A stainless Tr 4 x 1 screw turns inside a small actuator, and this piece converts that into the stroke of a hollow 9 mm rod without turning itself. It slides in a 10 mm square bore with two rails 4 mm below the axis, each reaching in to 2.85 mm from centre, and must travel 52.8 mm between end stops 66.5 mm apart; at the rear stop, a plain part of the screw up to 4.6 mm across reaches 2 mm into it. The rod has a 7.25 mm counterbore 4.5 mm deep, then M7 x 0.75 to 20.5 mm, and a 5 mm wide contact spring with two 1.1 mm holes, 2.4 mm apart and 2.4 mm from the rear end, rides underneath, 3.2 mm below the axis; loads are 42 N running, 200 N static and 86 N sideways at the rear end, for 20,000 units yearly.

Stops and travel fix the body at 66.5 - 52.8 = 13.7 mm. Acetal slides well on both the steel screw and the aluminium bore, and moulding gives the outer thread free. The inner thread is tapped.

It starts behind a 5 mm mouth, 2 mm deep, that swallows the screw's plain part, and runs to 12 mm. About 9.5 full turns share the load, roughly 52 mm², so 42 N gives 0.8 MPa and 200 N gives 3.8.

Two flanges, 9.7 mm wide and 8.7 mm high, guide it. The rear one is 5 mm long because the side load lands there, at about 6 MPa on the rails; the front one needs only 2 mm.

A 5.6 mm channel below leaves room for the contact spring, held by two heat-staked studs. The M7 stud has a neck 0.08 mm tight in the rod, which locks the joint.

The model, in build123d:

```python
"""Nut."""

import math
from build123d import *

STROKE = 50.8
OVERTRAVEL = 1
LEAD_IN, SMALL_LEAD_IN, BREAK = 0.3, 0.15, 0.1  # chamfers on fits
DRAFT = 0.5  # on the moulded walls
SLOPE = math.tan(math.radians(DRAFT))
BODY_L = 58.5
TUBE = 12
TUBE_WALL = 1
TUBE_SEAT = 12
TUBE_BORE = TUBE - 2 * TUBE_WALL
TUBE_X = BODY_L - TUBE_SEAT
RAIL_Z = -4
CAP_X = 112
BORE_PLAY = 0.3
NUT_X = TUBE_X + OVERTRAVEL
NUT_L = CAP_X - STROKE - NUT_X  # it stops on the housing and on the cap
NUT_W, FOOT_Z = TUBE_BORE - BORE_PLAY, RAIL_Z + BORE_PLAY / 2
NUT_R, NUT_FLANGES, NUT_BARREL_D, DECK_Z, CHANNEL_W = 0.4, (5, 2), 6.8, -3.2, 5.6
NUT_THREAD_L, NUT_BORE_D, NUT_MOUTH_D, NUT_MOUTH_L = 12, 4.3, 5, 2
STAKE_D, STAKE_HEAD_D, STAKE_HEAD_H, STAKE_Y = 1, 2, 0.4, 1.2
ROD_MOUTH_D = 7.25
STUD_D = 7
STUD_PITCH = 0.75
STUD_L = 19
NECK_D, NECK_L = ROD_MOUTH_D + 0.08, 3.3  # the nut's neck is tight in the rod and locks the thread
LEAD_D = 4
WIPER_X = 1.2
WIPER_T = 0.2
WIPER_HOLE_X = 1.2
UP, DOWN = (Align.CENTER, Align.CENTER, Align.MIN), (Align.CENTER, Align.CENTER, Align.MAX)


def plan(plane, x, length, width, radius=0, ys=(0,)):
    """Rectangles that start at x, on a level plane."""
    with BuildSketch(plane) as outline:
        with Locations(*[(x + length / 2, y) for y in ys]):
            RectangleRounded(length, width, radius) if radius else Rectangle(length, width)
    return outline.sketch


staked = True

clear = NUT_L + STUD_L - NUT_THREAD_L
with BuildPart() as nut:
    # Two guide flanges: their feet run on the tube's rails, and the long rear one takes the side load
    for x, length in zip((0, NUT_L - NUT_FLANGES[1]), NUT_FLANGES):
        extrude(plan(Plane.XY, x, length, NUT_W), NUT_W / 2, taper=DRAFT)
        extrude(plan(Plane.XY, x, length, NUT_W), FOOT_Z, taper=DRAFT)
    chamfer([e for e in nut.edges().filter_by(Axis.X) if abs(e.center().Z) > -FOOT_Z - BREAK], NUT_R)
    with Locations((0, 0, DECK_Z)):
        Box(NUT_L, CHANNEL_W, NUT_W, align=(Align.MIN, Align.CENTER, Align.MAX), mode=Mode.SUBTRACT)
    # Barrel with a flat deck for the wiper
    with BuildSketch(Plane.YZ.offset(LEAD_IN)):
        with BuildLine():
            side = NUT_BARREL_D / 2
            Polyline((-side, 0), (-side - SLOPE * DECK_Z, DECK_Z), (side + SLOPE * DECK_Z, DECK_Z), (side, 0))
            CenterArc((0, 0), side, 0, 180)
        make_face()
    extrude(amount=NUT_L - LEAD_IN)
    # Lead-in for the tube, which it enters rear end first
    with BuildSketch(Plane.YZ):
        with Locations((0, (NUT_W / 2 + FOOT_Z) / 2)):
            Rectangle(NUT_W - 2 * SMALL_LEAD_IN, NUT_W / 2 - FOOT_Z - 2 * SMALL_LEAD_IN)
    extrude(amount=NUT_L, taper=-30, mode=Mode.INTERSECT)
    # Neck and stud for the rod
    with Locations(Plane.YZ.offset(NUT_L - LEAD_IN)):
        Cylinder(NECK_D / 2, NECK_L, align=UP)
    with Locations(Plane.YZ.offset(NUT_L)):
        Cylinder(STUD_D / 2, STUD_L, align=UP)
        with Locations((0, 0, NECK_L)):
            Cone(NECK_D / 2, STUD_D / 2, LEAD_IN, align=DOWN)
    chamfer(nut.edges().group_by(Axis.X)[-1], STUD_PITCH / 2)
    # Thread at the rear, behind a mouth that clears the screw's collar and its thread's run-out; clear bore through the stud
    with Locations(Plane.YZ):
        Cylinder(LEAD_D / 2, NUT_THREAD_L, align=UP, mode=Mode.SUBTRACT)
        Cylinder(NUT_MOUTH_D / 2, NUT_MOUTH_L, align=UP, mode=Mode.SUBTRACT)
        with Locations((0, 0, NUT_MOUTH_L)):
            Cone(NUT_MOUTH_D / 2, LEAD_D / 2, (NUT_MOUTH_D - LEAD_D) / 2, align=UP, mode=Mode.SUBTRACT)
        with Locations((0, 0, NUT_THREAD_L)):
            Cone(NUT_BORE_D / 2, NUT_BORE_D / 2 + SLOPE * clear, clear, align=UP, mode=Mode.SUBTRACT)
    # Two studs are heat-staked over the wiper
    tail = STAKE_HEAD_H * (STAKE_HEAD_D / STAKE_D) ** 2
    with Locations(*[(WIPER_X + WIPER_HOLE_X, y, DECK_Z) for y in (-STAKE_Y, STAKE_Y)]):
        Cylinder(STAKE_D / 2, WIPER_T + (0 if staked else tail), align=DOWN)
        if staked:
            with Locations((0, 0, -WIPER_T)):
                Cylinder(STAKE_HEAD_D / 2, STAKE_HEAD_H, align=DOWN)

result = nut.part
```
